The front bearing of a servo motor goes in from the mounting side, and something has to keep it there without touching the shaft. That is this part. The motor is built 12,000 times a year.

Take the bearing's front face as zero, + outward.

- Bearing: 40 × 90 mm. Press only on the outer ring, outside 80 mm diameter.
- Flange: a round recess 108.2 mm across, its floor at −0.15, with four M4 threads on a 98 mm circle and a 4.2 mm hole, 1.7 mm deep, on the same circle midway between two of them.
- Shaft: 40 mm across, turning. A circlip on it reaches 24.8 mm radius and +1.75.
- The customer's hub seats on the shaft at +6 and turns.

The shaft can push outward with 610 N. Coolant may splash in.

The part is a ring pressed from 2.5 mm S355 in a progressive die and zinc-plated against coolant.

Its flat rim, from 80 to 108 mm across, lies on the bearing's outer ring. The recess floor is 0.15 mm lower, so the four screws pull the rim on to the bearing before it can touch the flange. Each screw carries about 150 N of the 610.

A flat plate would foul the circlip. The middle is therefore embossed outward by 2.5 mm, which leaves 0.75 mm over the circlip. Its outer face then stands at +5, and the customer's hub runs 1 mm clear.

The hole is 41 mm, a gap of 0.5 mm round the shaft, which keeps coarse swarf from the bearing's seal. A half-sheared peg, 4 mm across and 1.2 mm high, drops into the flange's hole and lines up the screw holes.

The part in CadQuery (millimetres):

```python
"""Bearing retainer. Clamps the front bearing from outside; its embossed middle leaves a narrow gap round the shaft."""

import math
import cadquery as cq

CLEAR = {2.5: 2.9, 3: 3.4, 4: 4.3, 8: 9}
ABUTMENT_D = 80
RETAINER_PCD = 98
RETAINER_OD = 108
RETAINER_T = 2.5
RETAINER_RISE, SHAFT_HOLE = 2.5, 41  # its middle clears the circlip, and lies 1 behind the shaft's shoulder, so that a hub runs free
RETAINER_TOP_D = ABUTMENT_D - 2 * RETAINER_RISE
RETAINER_PEG = 4
RETAINER_PEG_H = 1.2


def polar(radius, angle):
    return radius * math.cos(math.radians(angle)), radius * math.sin(math.radians(angle))


def circle_of(pcd, count, first):
    return [polar(pcd / 2, first + k * 360 / count) for k in range(count)]


def section(points):
    """Half a section, (radius, z), to revolve about the axis."""
    return cq.Workplane("XZ").polyline(points).close()


RETAINER_SCREWS = circle_of(RETAINER_PCD, 4, 45)
RETAINER_PEG_AT = (RETAINER_PCD / 2, 0)

top, root, t, rise = RETAINER_TOP_D / 2, ABUTMENT_D / 2, RETAINER_T, RETAINER_RISE
retainer = (
    section([(SHAFT_HOLE / 2, rise), (top, rise), (root, 0), (RETAINER_OD / 2, 0), (RETAINER_OD / 2, t), (root, t), (top, rise + t), (SHAFT_HOLE / 2, rise + t)])
    .revolve(360, (0, 0, 0), (0, 1, 0))
    .copyWorkplane(cq.Workplane("XY", origin=(0, 0, t)))
    .pushPoints(RETAINER_SCREWS)
    .hole(CLEAR[4])
)
peg = cq.Workplane("XY").moveTo(*RETAINER_PEG_AT).circle(RETAINER_PEG / 2).extrude(-RETAINER_PEG_H)

result = retainer.union(peg).cut(peg.translate((0, 0, t)))
```
